A clutch in a toy's leg drive needs a ring that shuts its turning part in for good. Heights count outward from the gearbox wall.

The cup around it is acetal, 28 mm across. Its mouth is a 26.2 mm bore from 7.2 mm up to the end face at 9.2 mm. The turning part is 24.1 mm across where it passes the ring. Lower down it has three lugs, each spanning 44 degrees, that reach 25.7 mm in diameter and end at 6.95 mm. These must not come out. They must also not rub in normal running, as the part tilts slightly under load.

A crank block sweeps over the whole clutch with its face at 11 mm. When a child pulls that block off, up to 60 N comes on the lugs. The outer edge is touched by hand. Yearly: 40,000.

The lugs are wider than the opening they must stay behind, so the ring goes on after them and is then fixed. Acetal like the cup, it can be welded ultrasonically, with no screws or snaps in a wall this thin.

The bore is 24.6 mm: 0.25 mm clear of the turning part all round, yet 0.55 mm over each lug. The ring starts at 7.2 mm, another 0.25 mm above the lugs. Three lugs overlap on about 16 mm², so 60 N presses with 4 MPa.

A spigot fills the mouth. As moulded, its upper 1 mm is 26.5 mm across, above a pilot that centres it. The stock melts into a shear joint, and a groove under the shoulder takes the flash, so the shoulder still seats. Over 1 mm of depth, 60 N is under 1 MPa.

The top is at 10.6 mm, 0.4 mm below the crank, with its edge rounded to 1 mm.

CAD program (build123d, mm):

```python
"""Hub rim. Welded ultrasonically into the hub's mouth, over the connector's lugs. Drawn as welded; as moulded (welded = False), its spigot steps out above a pilot. z = 0 is the gearbox wall, and +z points outward."""

import math
from build123d import *

LEAD_IN = 0.4
DRAFT = 0.5  # degrees; the bore widens outward by it
PLAY = 0.2  # the pilot's lead-in, on the radius
GAP = 0.1  # lean of the groove's outer flank
SHUT_OFF = 3  # shapes nothing on this ring
WELD_TIGHT, WELD_DEEP = 0.3, 1  # ultrasonic shear joints: moulded so tight on the diameter, over this depth, and drawn as welded
SLOPE, SHUT_SLOPE = (math.tan(math.radians(angle)) for angle in (DRAFT, SHUT_OFF))
HUB_D = 28
HUB_SEAM = 9.2
HUB_RIM = 10.6
RIM_ROUND = 1
HUB_MOUTH_D = 26.2
RIM_FOOT, RIM_BORE_D = 7.2, 24.6
FLASH_WIDE, FLASH_DEEP = 0.4, 0.5  # a groove under the rim's shoulder, it takes the weld's melt
welded = True

outer, mouth, bore = HUB_D / 2, HUB_MOUTH_D / 2, RIM_BORE_D / 2
stock, step, top = mouth + WELD_TIGHT / 2, HUB_SEAM - WELD_DEEP, HUB_SEAM + FLASH_DEEP
spigot = [(mouth, HUB_SEAM), (stock, HUB_SEAM)] if welded else [(mouth, step - WELD_TIGHT / 2), (stock, step)]
with BuildPart() as part:
    with BuildSketch(Plane.XZ) as section:
        Polygon((bore, RIM_FOOT), (mouth - PLAY, RIM_FOOT), (mouth, RIM_FOOT + LEAD_IN), *spigot, (stock, top), (stock + FLASH_WIDE - GAP, top),
                (stock + FLASH_WIDE, HUB_SEAM), (outer, HUB_SEAM), (outer, HUB_RIM), (bore + (HUB_RIM - RIM_FOOT) * SLOPE, HUB_RIM), align=None)
        fillet(section.vertices().sort_by_distance((outer, HUB_RIM))[0], RIM_ROUND)
    revolve(axis=Axis.Z)

result = part.part
```
